- Holds a robotic mower's camera face on its shell, and keeps the camera's aim.
- Datum: midway between two shell bosses, on their top faces; x forward, y across, z up.
- Shell bosses: at y = ±30, 6.5 across, for ST2.9 screws from above.
- Camera face: two bosses for ST2.9 screws at x = 39.6, y = ±30, z = 12.4. They bear on the bracket's front side, in a plane that rises forward at 60 degrees to the horizontal.
- Load: face and camera weigh about 0.04 kg; allow 20 g for knocks, so 8 N, acting about 50 mm ahead of the datum.
- Under a hood, damp but not hosed.
- Needed: 20,000 a year.

Two pairs of screws in two planes, 60 degrees apart, ask for one bent strip. I blank it from galvanised sheet with its four 3.3 mm holes and bend it once. Steel doesn't creep in a hot hood as a plastic arm would, so the aim stays.

The strip is 76 wide, which leaves 8 mm outside each screw's middle, and 1.5 thick. The foot reaches 30.4 mm from its screws to the bend. A knock of 8 N at 50 mm gives 400 N mm, and the section through the foot's two holes has 69.4 × 1.5² / 6 = 26 mm³, so the stress is 15 MPa. The inside radius is 2 mm. From the bend's end the leg runs 12.3 mm to its holes and 6 beyond them, and the foot has a tail of 8 behind its own.

CAD program (OpenSCAD, mm):

```openscad
// Camera bracket. Its foot lies on z = 0 round its two screws, and its leg rises toward +x.

$fn = 96;

eps = 1;
SIDES = [1, -1];
CLEAR_3 = 3.3;
BRACKET_SCREWS = [for (s = SIDES) [s * 30, -437]];
BRACKET_Z = 202;
FACE_TILT = 30;
FACE = [-496, 224];  // y and z of its origin
FASCIA_SCREWS = [for (s = SIDES) [s * 30, -18]];
FASCIA_SEAT = -12;

BRACKET_T = 1.5;
BRACKET_R = 2;
BRACKET_W = 76;
BRACKET_TAIL = 8;
BRACKET_ANGLE = 90 - FACE_TILT;

r = BRACKET_R;
t = BRACKET_T;
a = BRACKET_ANGLE;

// From the screws in the foot to the bend, and from the bend's end to the screws in the leg.
hole = FACE + FASCIA_SCREWS[0][1] * [-sin(FACE_TILT), cos(FACE_TILT)]
            - FASCIA_SEAT * [cos(FACE_TILT), sin(FACE_TILT)];
slant = (hole[1] - BRACKET_Z) / sin(a);
setback = (r + t) * tan(a / 2);
foot = BRACKET_SCREWS[0][1] - hole[0] - slant * cos(a) - setback;
leg = slant - setback;

function polar(r, degrees) = r * [cos(degrees), sin(degrees)];
function on_bend(radius, angle) = [foot, r + t] + polar(radius, angle - 90);

way = polar(1, a);
eye = on_bend(r + t, a) + way * leg;
steps = ceil($fn * a / 360);

module rod(d, z0, z1) {
    translate([0, 0, z0]) cylinder(d = d, h = z1 - z0);
}

module profile() {
    polygon(concat(
        [[-BRACKET_TAIL, t], [-BRACKET_TAIL, 0]],
        [for (k = [0 : steps]) on_bend(r + t, k * a / steps)],
        [on_bend(r + t, a) + way * (leg + 6), on_bend(r, a) + way * (leg + 6)],
        [for (k = [0 : steps]) on_bend(r, a - k * a / steps)]
    ));
}

module bracket() {
    difference() {
        rotate([90, 0, 0])
            linear_extrude(height = BRACKET_W, center = true)
                profile();

        // Screws in the foot
        for (p = BRACKET_SCREWS)
            translate([0, p[0], 0])
                rod(CLEAR_3, -eps, t + eps);

        // Screws in the leg
        translate([eye[0], 0, eye[1]])
            rotate([0, -a, 0])
                for (p = FASCIA_SCREWS)
                    translate([0, p[0], 0])
                        rod(CLEAR_3, -eps, t + eps);
    }
}

bracket();
```
